Please design the rod that joins an air slide's piston to its tooling coupler. Take the rod's seat in the piston as datum, z forward.

- Piston: a socket 12.5 mm deep, sealed by an O-ring on the rod. A 1/4-28 screw comes through it and reaches z 10.5.
- Gland: a bronze bushing with a 12.70 mm bore that wants 0.05 mm of clearance, then a 1/2 in lip seal and a wiper. These slide on over one end of the rod.
- Coupler: seats at z 135.2 with a 5/16-24 stud 12.7 mm long, tightened to 8 N m. The rod must be held meanwhile.

Fully retracted, the wiper comes within 16 mm of the coupler's seat. The rod pushes with 798 N and is pulled with up to 2.7 kN at the end stop. It moves at 200 mm/s in dust, greased once. Yearly need: 600.

The seals need a hard, smooth surface, so the rod is C45, turned, ground to 12.61 mm, hard chromed to 12.65 mm and polished. That gives the bushing its 0.05 mm.

Both ends are tapped. The rear thread is 13.5 mm deep for a screw that reaches 10.5 mm; the front one is 15 mm deep for the 12.7 mm stud.

To hold the rod, two flats 11 mm apart and 9.5 mm long take a 7/16 in spanner. They sit at the coupler's end and stop 6.5 mm short of the wiper when retracted. The rear end stays round, with a 30-degree lead-in, so the seals slide on there and never cross a flat.

The weakest section is through the flats and front thread, about 69 mm². There 2.7 kN gives 39 MPa, which is low for C45.

The model, in CadQuery:

```python
"""Piston rod. Tapped at both ends; z runs from the piston's end, which is smooth for the gland's seals to pass, to the wrench flats."""

import math
import cadquery as cq

# Threads: d, drill
UNF_1_4 = (6.35, 5.5)
UNF_5_16 = (7.94, 6.9)
DRILL_POINT = 140
LEAD_IN = 0.5
SEAL_LEAD = LEAD_IN / math.tan(math.radians(30))  # length of the 30 degree lead-in that a seal passes
STROKE = 25.4
BODY_L = 165.1
SEAT_DEPTH = 7.6
PLATE_GAP = 45
ROD_D, ROD_GAP = 12.7, 4
ROD_PLAY = 0.05  # running clearance in the fitted bushing, taken off the rod
CHROME = 0.02  # polished to Ra 0.4 or finer for the seals
ROD_CHROMED_D = ROD_D - ROD_PLAY
ROD_GROUND_D = ROD_CHROMED_D - 2 * CHROME
FLATS_AF, FLATS_L = 11, 9.5  # for a 7/16 in spanner
# Tapped holes: thread, depth, drilled, mouth
ROD_FRONT_HOLE = (UNF_5_16, 15, 19, 8.3)
ROD_REAR_HOLE = (UNF_1_4, 13.5, 17, 7)
PISTON_LAND = 2.5
CUP_GROOVE_W = 7.14
MAGNET_GROOVE_W = 5
BAND_GROOVE_W = 6.6
SOCKET_DEPTH = 12.5
REAR_CUP_Z = PISTON_LAND
BAND_Z = REAR_CUP_Z + CUP_GROOVE_W + PISTON_LAND
MAGNET_Z = BAND_Z + BAND_GROOVE_W + PISTON_LAND
FRONT_CUP_Z = MAGNET_Z + MAGNET_GROOVE_W + PISTON_LAND
PISTON_L = FRONT_CUP_Z + CUP_GROOVE_W + PISTON_LAND
SOCKET_Z = PISTON_L - SOCKET_DEPTH
PLUG_NOSE_L = 11
END_CLEARANCE = 1
FACE_X = BODY_L / 2
SEAT_X = FACE_X - SEAT_DEPTH
PLATE_X = FACE_X + PLATE_GAP
PISTON_X = -SEAT_X + PLUG_NOSE_L + END_CLEARANCE + STROKE
ROD_X = PISTON_X + SOCKET_Z
ROD_L = PLATE_X - ROD_GAP - ROD_X


def point_length(d):
    """Length of the cone that a drill leaves."""
    return d / 2 / math.tan(math.radians(DRILL_POINT / 2))


def half_section(corners):
    """Sketch of a round shape, from its (diameter, z) corners."""
    return cq.Workplane("XZ").polyline([(d / 2, z) for d, z in corners]).close()


def blind_hole(d, depth, drill, drilled, mouth):
    """A countersunk hole, tapped or reamed to d over part of its drilled depth."""
    return half_section(
        [
            (0, 0),
            (mouth, 0),
            (d, (d - mouth) / 2),
            (d, -depth),
            (drill, -depth),
            (drill, -drilled),
            (0, -drilled - point_length(drill)),
        ]
    ).revolve(360, (0, 0, 0), (0, 1, 0))


def tapped_hole(hole):
    (d, drill), depth, drilled, mouth = hole
    return blind_hole(d, depth, drill, drilled, mouth)


tip = ROD_GROUND_D - 2 * LEAD_IN
rod = half_section(
    [(0, 0), (tip, 0), (ROD_GROUND_D, SEAL_LEAD), (ROD_GROUND_D, ROD_L - SEAL_LEAD), (tip, ROD_L), (0, ROD_L)]
).revolve(360, (0, 0, 0), (0, 1, 0))
rod = rod.cut(tapped_hole(ROD_REAR_HOLE).rotate((0, 0, 0), (1, 0, 0), 180))
rod = rod.cut(tapped_hole(ROD_FRONT_HOLE).translate((0, 0, ROD_L)))

flats = (
    cq.Workplane("XY", origin=(0, 0, ROD_L))
    .rarray(FLATS_AF + ROD_D, 1, 2, 1)
    .rect(ROD_D, ROD_D)
    .extrude(-FLATS_L)
)

result = rod.cut(flats)
```
